A litter hopper of 3 mm aluminium 5052 rolls away on four small wheels, each sunk in a pocket in its floor. I need the inner end wall of that pocket, which also holds the wheel. That's 600 pieces a year.

Take the wheel's axis as the datum. The pocket's roof and sides are one bent sheet, 94 wide outside, with its top at 47 and outer corners of 7 mm radius. The floor's underside is 22.5 below the axis. The wheel is 75 in diameter and 25 wide, and turns on a 10 mm shoulder screw with an M8 thread 13 long. When the hopper is tipped, two wheels carry everything: 340 N each, doubled by a knock, 12.5 from your face. Litter and water must stay inside.

This wall closes a pocket and carries a stub axle that is held at one end only. Its outline follows the bent sheet, 94 × 69.5 with 7 mm top corners, so it can be welded tight all round. 5052 matches the hopper and welds to it.

The thickness comes from the axle. A knock of 680 N at 12.5 mm levers on the thread with 8.5 N m. In a 3 mm wall an M8 thread would have only two turns to resist that. At 8 mm it has six, and the shoulder bears on a stiff face.

The M8 hole on the datum goes right through. With the screw's thread 13 long, about 5 mm comes out on the far side, where a thin nut, 4 high, locks it. That side is the inside of the hopper, and a dry thread would let water seep out, so the screw goes in with medium thread-locker, of a grade that cures on aluminium, which also fills and seals the thread. Whoever takes the screw out to change a wheel cleans the thread and puts on fresh thread-locker. The piece is flat, so laser cutting and one tapped hole finish it before welding.

The model, in CadQuery:

```python
"""Wheel plate."""

import cadquery as cq

CHAMBER_Z0 = 70
LUG_T = 8
HOPPER_Z = (CHAMBER_Z0, 441)
HOPPER_T = 3
HOPPER_R = 4
BIN_CLEAR = 55
BIN_WHEEL_D = 75
WELL_R = 44
BIN_AXLE_Z = BIN_CLEAR + BIN_WHEEL_D / 2


def well_plate(thickness):
    """Round a wheel well, from its axle."""
    r, low = WELL_R + HOPPER_T, HOPPER_Z[0] - BIN_AXLE_Z
    return (
        cq.Workplane("XY")
        .center(0, (r + low) / 2)
        .rect(2 * r, r - low)
        .extrude(-thickness)
        .edges("|Z and >Y")
        .fillet(HOPPER_R + HOPPER_T)
    )


plate = (
    well_plate(LUG_T)
    .faces(">Z")
    .workplane(origin=(0, 0, 0))
    .hole(8)  # M8, right through: thread-locker seals the screw, and a thin nut inside the hopper locks it
)

result = plate
```
